Power and signal cables run lengthwise along the outside of a vehicle chassis. At four places they need a fixed point that holds them off the steel and away from the wheels.

Requirements, from a datum where the post's outer face meets the top of the lower rail:
- Fixed to the outer face of a steel post, which is 60 mm wide along the cables and flush with the rail below it. At two of the places the post ends 160 mm above the datum, under an upper rail that is flush with it too. Posts and rails are welded together.
- The cables lie between 19 and 64 mm out from that face, and from the datum up to 160 mm above it.
- They must be tied in place, and no edge may cut their sleeves.
- About 2 kg of cable hangs on each. With road shocks that is 100 N.
- Outdoors, splashed. The chassis is coated as a whole.
- 1,200 a year.

A closed ring holds the cables even if a tie breaks, and gives ties a bar below, above and outside. I cut it from 5 mm S235 plate by laser, so it can be welded to the post and coated with the chassis.

The window is 54 × 176 mm. It starts 12 mm from the post and 8 mm below the rail's top, so it clears the bundle all round. Its corners have 8 mm radii. The edges are broken by tumbling before welding, because cable sleeves rub on them.

The lower, upper and outer bars are 10 mm wide. If the lower bar alone carried 100 N at the bundle's middle, 30 mm from its root, it would see 3,000 N·mm / 83 mm³ = 36 MPa. The straight inner edge is 196 mm long. It crosses the weld at the post's foot, and at two places also the one at its top. Their beads stand about 2 mm proud, so a plain edge would rock on them unless they were ground flush first. Two notches, 16 mm long and 4 mm deep, pass over them; where the post runs on upward, the upper one stays empty. That leaves 196 − 2 × 16 = 164 mm for the guide's own weld, which is plenty. Even if the 10 mm of edge below the lower notch held the lower bar alone, 41.5 mm from the load, it would see 4,150 N·mm / 83 mm³ = 50 MPa. The two outer corners are rounded to 14 mm.

CAD program (CadQuery, mm):

```python
"""Loom guide. The sleeved cables that run outside a rail pass through it and are tied to it."""

import cadquery as cq

SWING_PLATE_T = 5

window = (
    cq.Workplane("XZ")
    .center(39, 80)
    .rect(54, 176)
    .extrude(SWING_PLATE_T / 2, both=True)
    .edges("|Y")
    .fillet(8)
)

# notches over the beads at the post's foot and top
notches = (
    cq.Workplane("XZ")
    .pushPoints([(0, 0), (0, 160)])
    .slot2D(16, 8, 90)
    .extrude(SWING_PLATE_T / 2, both=True)
)

guide = (
    cq.Workplane("XZ")
    .center(38, 80)
    .rect(76, 196)
    .extrude(SWING_PLATE_T / 2, both=True)
    .edges("|Y and >X")
    .fillet(14)
    .cut(window)
    .cut(notches)
)

result = guide
```
